The 30 L chemical tank of a spraying drone is filled through a screw cap. The tank is HDPE with a 3 mm wall, too uneven in its moulding to carry a thread. Design the neck between tank and cap.

- Tank: a round land, 94 mm across and flat to 84 mm, with a 70 mm hole in its middle.
- Cap: internal thread 90 x 3 mm. Its flat rubber seal is 86.5 mm outside and 66 mm inside.
- Screwed home, the cap's skirt reaches 16.4 mm below the seal and must stay at least 5 mm clear of the land.
- The opening should be 60 mm or more, for a filling hose.
- It is opened many times a day with gloves, and must not leak when the aircraft tilts.
- Yearly need: 400.

A joint that can't leak is best made without a gasket, so the neck is HDPE like the tank and is spin-welded to its land. At 400 a year I turn it from thick-walled pipe in two set-ups, which gives a clean thread and a true sealing face without a mould.

A 69.9 mm spigot, 3 mm long, centres it in the 70 mm hole and ends flush with the tank's inside. Above the land it stands 23.4 mm, so the cap's skirt stays 7 mm clear.

The bore is 66 mm, the same as the seal's. That leaves a flat ring from 66 to 86 mm for the rubber, inside a 2 mm chamfer that leads the cap on. The thread runs 17 mm down, just over the skirt's reach. The wall is 12 mm thick before threading, stiff enough to keep round in the weld.

The part in FreeCAD (millimetres):

```python
"""Filler neck."""

import FreeCAD as App
import Part
from FreeCAD import Vector

TANK_WALL = 3
CAP_T = 3
NECK_D = 90
NECK_BORE = 66
NECK_HOLE = 70
CAP_SEAL_T = 2
CAP_SQUEEZE = 0.4
NECK_TOP = -CAP_T - CAP_SEAL_T + CAP_SQUEEZE
NECK_FOOT = -28


def turned(profile):
    """A solid of revolution about z from (radius, z) corners."""
    points = [Vector(r, 0, z) for r, z in profile]
    face = Part.Face(Part.makePolygon(points + points[:1]))
    return face.revolve(Vector(0, 0, 0), Vector(0, 0, 1), 360)


NECK_PROFILE = [(NECK_D / 2 - 2, NECK_TOP), (NECK_D / 2, NECK_TOP - 2), (NECK_D / 2, NECK_FOOT)]
NECK_PILOT = [(NECK_HOLE / 2 - 0.05, z) for z in (NECK_FOOT, NECK_FOOT - TANK_WALL)]

neck = turned([(NECK_BORE / 2, NECK_TOP), *NECK_PROFILE, *NECK_PILOT, (NECK_BORE / 2, NECK_FOOT - TANK_WALL)])

result = neck
Part.show(result)
```
